A delivery robot looks at the floor ahead through a narrow gap below its lower door. One bracket must aim three sensors there. Datum: floor under the drive axle, z up, front toward -y.

- Mounting: front frame face at y = -97, M4 threads at x ±60, z = 277.
- Room: z = 256 to 288.5. The door passes just above.
- Sill: the upper edge of the chin, the cover below the gap. It stands at about z = 269, y = -170 in the middle, and z = 271, y = -163 at x ±100. All three sensors must look out over it.
- Depth camera: 90 × 17 × 12 mm, two M3 threads in its back 45 mm apart, in the middle, looking 15 degrees down.
- Two drop sensors: 12 mm high, held from the front by M3 screws 24 mm apart, one on each side of the camera.
- The drop sensors' spots must hit the floor at least 0.6 m ahead of the front wheels' axle at y = -183, and outside the body's half width of 242 mm.
- The aim must not need adjusting. The bracket can be seen from the front.
- 1,500 a year.

Fixed bend angles can do the aiming, so the bar is a single 2 mm steel sheet, laser cut and folded. Its floor lies at z = 260. A rear flange screws to the frame, and three front flanges carry the sensors.

The camera's flange is 92 mm wide and leans 15 degrees. The drop sensors sit at x ±99 and about 281 mm above the floor. Tilted 20 degrees down, they look 281 / tan 20° = 773 mm out. Turned 15 degrees outward, their spots land about 0.71 m ahead of the wheels' axle and 299 mm to the side, which meets both limits.

All three look out over the sill. The camera's axis starts at z = 279, y = -150 and crosses the sill 20 mm further on, at 279 - 20 × tan 15° = 273.6, which is 4.6 mm above its edge. The drop sensors' axes start at z = 281.4, y = -147 and reach it after 17 mm, at 281.4 - 17 × tan 20° = 275.2, which is 4.2 mm above.

The flanges end near z = 287, inside the limit of 288.5 under the passing door. The drop sensors' M3 threads are cut straight into the sheet, four turns deep, which is enough for parts of a few grams. The camera is screwed from behind through clearance holes. Black powder coating keeps the bar dark in the gap, with the threads masked.

The part in CadQuery (millimetres):

```python
"""Sensor bar. It holds the depth camera and the two front drop sensors up to the chin's sill, looking down over it."""

import math

import cadquery as cq

CLEAR = {3: 3.4, 4: 4.5, 5: 5.5, 6: 6.6, 10: 11}  # ISO 273 medium
DROP_PITCH = 24
BAR_Z, BAR_BACK, BAR_LEG = 260, (70, 20), 24.5
BAR_CAMERA, BAR_DROP = ((0, -142), 92, 0, 15, 16.5), ((96, -137), 34, 15, 20, 20)
SHEET = 2
FLANGE_HOLE = 10
FRAME_FRONT = -95
DECK_ZS, TOP_Z = (267, 597), 882  # upper faces
DECK_END_XS = (60, 165)
FRONT_Y = FRAME_FRONT - SHEET
DEPTH_PITCH = 45
TIP = 3  # corner radius of the flanges

BEND = 2 * SHEET  # from a flange's outer face to where the flat ends
DECK_SCREW_ZS = [z + FLANGE_HOLE for z in (*DECK_ZS, TOP_Z)]
BAR_HOLES = [(k * DECK_END_XS[0], DECK_SCREW_ZS[0]) for k in (1, -1)]


def edge_plane(at, turn):
    """The middle of a bend's edge on the bar's floor: x along the edge, y away from the flat."""
    a = math.radians(turn)
    return cq.Workplane(cq.Plane((*at, BAR_Z), (math.cos(a), math.sin(a), 0), (0, 0, 1)))


def leg_plane(at, turn, angle):
    """The outer face of a flange that is bent up from an edge: x along the edge, y away from the bend, z into the sheet."""
    a = math.radians(angle)
    return edge_plane(at, turn).transformed(
        rotate=(angle, 0, 0), offset=(0, BEND * math.sin(a), BEND * (1 - math.cos(a)))
    )


def flange(at, width, turn, length, angle=90):
    """A flange with its bend, up from the edge around the given middle."""
    bend = (
        edge_plane(at, turn)
        .transformed(rotate=(90, 0, 0))
        .rect(width, SHEET, centered=(True, False))
        .revolve(angle, (0, BEND, 0), (1, BEND, 0))
    )
    leg = (
        leg_plane(at, turn, angle)
        .moveTo(-width / 2, 0)
        .lineTo(width / 2, 0)
        .lineTo(width / 2, length - TIP)
        .tangentArcPoint((-TIP, TIP))
        .lineTo(-width / 2 + TIP, length)
        .tangentArcPoint((-TIP, -TIP))
        .close()
        .extrude(SHEET)
    )
    return bend.union(leg)


def sensor_flange(at, width, turn, tilt, up, pitch, d):
    """A front flange with the two screw holes of its sensor."""
    turn, angle = turn + 180, 90 - tilt
    screws = (
        leg_plane(at, turn, angle)
        .pushPoints([(-pitch / 2, up), (pitch / 2, up)])
        .circle(d / 2)
        .extrude(SHEET)
    )
    return flange(at, width, turn, BAR_LEG, angle).cut(screws)


# floor, from the back round the right side to the camera, then its image
(drop_x, drop_y), drop_width, drop_turn = BAR_DROP[:3]
dx = drop_width / 2 * math.cos(math.radians(drop_turn))
dy = drop_width / 2 * math.sin(math.radians(drop_turn))
right = [
    (BAR_BACK[0], FRONT_Y - BEND),
    (drop_x + dx, drop_y + dy),
    (drop_x - dx, drop_y - dy),
    (BAR_CAMERA[1] / 2, BAR_CAMERA[0][1]),
]
floor = (
    cq.Workplane("XY", origin=(0, 0, BAR_Z))
    .polyline(right + [(-x, y) for x, y in reversed(right)])
    .close()
    .extrude(SHEET)
)

back = flange((0, FRONT_Y - BEND), 2 * BAR_BACK[0], 0, BAR_BACK[1]).cut(
    cq.Workplane("XZ", origin=(0, FRONT_Y, 0))
    .pushPoints(BAR_HOLES)
    .circle(CLEAR[4] / 2)
    .extrude(SHEET)
)
camera = sensor_flange(*BAR_CAMERA, DEPTH_PITCH, CLEAR[3])
drop = sensor_flange(*BAR_DROP, DROP_PITCH, 3)

result = floor.union(back).union(camera).union(drop).union(drop.mirror("YZ"))
```
